Under the sitter's thighs, this rail closes the front of a 28 mm thick slatted garden seat that is 470 mm wide there. Its rear edge takes two side rails, each 98 mm wide and centred 186 mm from the middle, and five slats of 42 × 12 mm at 55 mm pitch, their centres 3 mm above mid-thickness.

When the seat is down, the joints with the side rails land on two leg tips centred 168 mm either side of the middle. A 160 kg person perched forward puts 1,570 N on the middle of the rail. An armrest post also stands near each front corner and twists the side rail joint. The rail may be up to 80 mm from back to front. Build 2,000 a year for use in rain and sun.

Between the leg tips the rail is a beam of 336 mm span. A beech board 70 mm wide and 28 thick sees 132 N m, about 15 MPa with the slat housings taken off.

The armrest posts twist the corners, so the side rails get wide mortises: 70.2 mm by 10.2, and 19 deep. They leave nearly 9 mm of wood above and below. The five slat housings, 17.5 mm deep, open from the same edge, so one set-up on the router cuts all the joints.

The front corners have a 45 mm radius, because people brush past them and knees meet them. The sitting face has a 3 mm round on its edge and the underside is eased 2 mm; the jointed edge stays square below, where it closes against the side rails.

The part in CadQuery (millimetres):

```python
"""Seat front rail."""

import cadquery as cq

LEFT, RIGHT = 1, -1
SIDES = (LEFT, RIGHT)
BOARD = 28  # planed thickness of legs, seat frame, arms and links
EASE = 2
ROUND = 3
FIT = 0.2  # glue room in a mortise
TENON_T, TENON_L = 10, 18
MORTISE_DEPTH = TENON_L + 1
HOUSING = 17.5
SEAT_FRONT_W = 470
SEAT_OPENING = 274
FRONT_RAIL_W = 70
SEAT_CORNER = 45
SIDE_RAIL_FRONT = (SEAT_FRONT_W - SEAT_OPENING) / 2
WIDE_TENON_W = 70
SLAT_T, SEAT_SLAT_W, SEAT_SLAT_PITCH, SEAT_SLATS, SEAT_SLAT_RISE = 12, 42, 55, 5, 3
SEAT_SLAT_YS = [(i - (SEAT_SLATS - 1) / 2) * SEAT_SLAT_PITCH for i in range(SEAT_SLATS)]
WIDE_TENON_Y = (SEAT_OPENING + SIDE_RAIL_FRONT) / 2

rail = (
    cq.Workplane("XY")
    .box(FRONT_RAIL_W, SEAT_FRONT_W, BOARD, centered=(False, True, True))
    .edges("|Z and >X")
    .fillet(SEAT_CORNER)
    .faces(">Z")
    .edges()
    .fillet(ROUND)
    .faces("<Z")
    .edges("not <X")
    .fillet(EASE)
)

seat_housings = (
    cq.Workplane("YZ")
    .pushPoints([(y, SEAT_SLAT_RISE) for y in SEAT_SLAT_YS])
    .rect(SEAT_SLAT_W + FIT, SLAT_T + FIT)
    .extrude(HOUSING)
    .edges("|X")
    .fillet(ROUND + FIT / 2)
)

seat_mortises = (
    cq.Workplane("YZ")
    .pushPoints([(side * WIDE_TENON_Y, 0) for side in SIDES])
    .slot2D(WIDE_TENON_W + FIT, TENON_T + FIT)
    .extrude(MORTISE_DEPTH)
)

result = rail.cut(seat_housings).cut(seat_mortises)
```
